This part ties a palletizing robot's drum-shaped pedestal to a concrete floor. The datum is the drum's upright axis at floor level.

- Above it stands a steel drum, 1,016 mm outside with a 9.53 mm wall, to be joined permanently.
- Twelve M20 bonded anchors rise from the floor on a 1,170 mm circle, the first 15° from the robot's forward line. Their washers are 37 mm across.
- The robot tilts the drum with up to 28 kN m, braking included, and twists it with 15 kN m.
- The floor space is a circle of 1,450 mm.
- Nothing passes through the middle. Welders or fitters may need to reach the drum's inside from below.
- Indoor plant with foot traffic round the edge; 60 a year.

The tilting moment decides the thickness. The worst anchor pulls 4 × 28 / (12 × 1.17) = 8 kN, 77 mm outside the drum's face. Spread over the 266 mm of drum that belongs to each anchor, 25.4 mm plate bends with 8,000 × 77 / (266 × 25.4² / 6) = 22 MPa. That is little for S235, which also welds readily to the drum.

I make it a flat ring, flame-cut from plate and drilled; at 60 a year no tool is worth buying. The outside is 1,300 mm, which leaves 54 mm of plate beyond each 22 mm anchor hole. The 900 mm bore saves 127 kg against a full disc. It still leaves a ledge of 48 mm inside the drum, so the seam can be welded from within as well. The upper outer edge is broken 0.5 mm, because people walk past it. The ring is painted with the finished pedestal.

The part in FreeCAD (millimetres):

```python
"""Floor flange."""

import math
import FreeCAD as App
import Part
from FreeCAD import Vector


def polar(radius, angle, centre=(0, 0)):
    return centre[0] + radius * math.cos(math.radians(angle)), centre[1] + radius * math.sin(math.radians(angle))


def circle_of(diameter, count, first=None):
    """A bolt circle; it straddles the axes unless the first angle is given."""
    return tuple(polar(diameter / 2, (180 / count if first is None else first) + 360 * k / count) for k in range(count))


CLEARANCE = {3: 3.4, 4: 4.5, 5: 5.5, 6: 6.6, 8: 9, 10: 11, 12: 13.5, 16: 17.5, 20: 22, 24: 25}
FLOOR_FLANGE_D, FLOOR_FLANGE_BORE, FLOOR_FLANGE, FLOOR_FLANGE_EDGE = 1300, 900, 25.4, 0.5
ANCHORS = circle_of(1170, 12)


def ring(bore, outside, start, end):
    height = end - start
    outer = Part.makeCylinder(outside / 2, height, Vector(0, 0, start))
    return outer.cut(Part.makeCylinder(bore / 2, height + 2, Vector(0, 0, start - 1)))


def holes(points, d, top, depth):
    return [Part.makeCylinder(d / 2, depth + 1, Vector(x, y, top - depth)) for x, y in points]


ANCHOR_HOLES = holes(ANCHORS, CLEARANCE[20], FLOOR_FLANGE, FLOOR_FLANGE + 1)

flange = ring(FLOOR_FLANGE_BORE, FLOOR_FLANGE_D, 0, FLOOR_FLANGE)
top_edge = [
    e for e in flange.Edges
    if abs(e.CenterOfMass.z - FLOOR_FLANGE) < 0.01 and abs(e.Curve.Radius - FLOOR_FLANGE_D / 2) < 0.01
]
flange = flange.makeChamfer(FLOOR_FLANGE_EDGE, top_edge)
flange = flange.cut(ANCHOR_HOLES)

result = flange
Part.show(result)
```
